A crane's boom swings from 20° below level to 45° above it on this pin. Measured from the middle plane, the pin sits in 30 mm holes in two 12 mm plates whose inner faces are at ±61, and between them the boom turns on two greased bronze bushes of 30 mm bore, each 30 mm long and centred at ±43. The boom pushes up on the pin with 26 kN in normal work and 64 kN at the hydraulic relief pressure. A 300 kg door, held up to 260 mm to one side, also twists the boom with 0.8 kN m. Hose sleeves on the right side leave 84 mm from the middle plane and pass no nearer than 50 mm to the pin's axis, the pin must come out for service without cutting anything, and 30 are needed a year.

Each end carries half the load, with 24 mm between the middle of the bush and the middle of the plate. The twist adds up to 0.8 / 0.134 = 6 kN to one end, as the plates' middles are 134 mm apart. In normal work that bends the pin with (13 + 6) × 24 = 456 N m, or 173 MPa at 29.95 mm diameter. At relief pressure it is about 346 MPa. Hardened 42CrMo4 takes both, and gives the bushes a hard surface to run on.

The pin is turned, hardened, ground and blackened, with grease on the shank. Zinc would be soft and rub off into the grease under the bushes, and plating can make hardened steel brittle. Blackening keeps rust off only while it is greased, so the head and the far end get a wipe of grease too. The shank is 0.05 mm under 30, so it slides in by hand.

A 4 mm head of 36 mm diameter, on a pack of 30 x 42 mm shim rings, stops it on the right. The head reaches about 79 mm from the middle, inside the hoses' limit. A circlip groove, 148.2 mm from the head, holds it on the left. With a 1.5 mm clip in the 1.6 mm groove and 2 mm of shims, that leaves 0.3 mm of end play over the nominal 146 mm across the plates.

The shims are there because each rolled 12 mm plate can be 0.5 mm over, which makes 147 mm. Without them the groove would sit 146.2 mm from the head, and the clip would stop 0.7 mm short of it. Thick plates like these take 1 mm of shims instead of 2, and keep the same end play. The rings are bought with the pin, and the pack is made up when the boom is fitted.

Taking off the clip frees the pin, which comes out to the right, clear of the sleeves.

CAD program (build123d, mm):

```python
"""Heel pin, blackened and greased, drawn along z from the underside of its head; with 2 mm of shims there, the brief's middle plane is at z = 75."""

import math
from collections import namedtuple
from build123d import *

Clip = namedtuple("Clip", "thick groove slot lug back hole wide gap")  # shaft circlip, DIN 471
CLIPS = {8: Clip(0.8, 7.6, 0.9, 3.2, 1.5, 1.2, 2.4, 1.8), 12: Clip(1, 11.5, 1.1, 3.3, 1.8, 1.7, 3.4, 3.3), 20: Clip(1.2, 19, 1.3, 4, 2.6, 2, 4, 3.6), 25: Clip(1.2, 23.9, 1.3, 4.4, 3, 2, 4, 4.2), 30: Clip(1.5, 28.6, 1.6, 5, 3.5, 2, 4, 4.2)}
PIN_PLAY = 0.05
PIN_HEAD = 4
PIN_END = 3
END_PLAY = 0.2
SHIM_T = 2  # a pack under the head, made up to suit the plates
CHEEK_T = 12
CHEEK_Y = 61
HEEL_PIN = 30


def rounding(before, corner, after, radius):
    """Start, middle and end of the arc that rounds a corner, and the angle turned to the left."""
    come, go = (corner - before).normalized(), (after - corner).normalized()
    angle = math.atan2(come.cross(go).Z, come.dot(go))
    back = radius * math.tan(abs(angle) / 2)
    middle = corner + (go - come).normalized() * (math.hypot(radius, back) - radius)
    return corner - come * back, middle, corner + go * back, math.degrees(angle)


def face_through(turns):
    """A face whose rim runs through points, and through arcs given by three points."""
    edges = []
    for turn, following in zip(turns, turns[1:] + turns[:1]):
        if len(turn) == 3:
            edges.append(Edge.make_three_point_arc(*turn))
        if (turn[-1] - following[0]).length > 1e-6:
            edges.append(Edge.make_line(turn[-1], following[0]))
    face = Face(Wire(edges))
    return face if face.normal_at().Z > 0 else -face


def outline(*corners):
    """A face through corners (x, y), or (x, y, radius) where they are rounded."""
    spots = [Vector(*corner[:2]) for corner in corners]
    return face_through([rounding(spots[k - 1], spots[k], spots[(k + 1) % len(spots)], corner[2])[:3] if len(corner) > 2 else (spots[k],) for k, corner in enumerate(corners)])


def profile(*points):
    """The half section of a turned piece, from (diameter, z) points."""
    return Plane.XZ * outline(*[(d / 2, z) for d, z in points])


diameter = HEEL_PIN
grip = 2 * (CHEEK_Y + CHEEK_T) + SHIM_T
beyond = PIN_END

clip, shank, groove = CLIPS[diameter], diameter - PIN_PLAY, grip + END_PLAY
end = groove + clip.slot + beyond
with BuildPart() as part:
    revolve(profile((0, -PIN_HEAD), (diameter + 4, -PIN_HEAD), (diameter + 6, 1 - PIN_HEAD), (diameter + 6, 0), (shank, 0), (shank, groove), (clip.groove, groove), (clip.groove, groove + clip.slot), (shank, groove + clip.slot), (shank, end - 1), (shank - 2, end), (0, end)), Axis.Z)

result = part.part
```
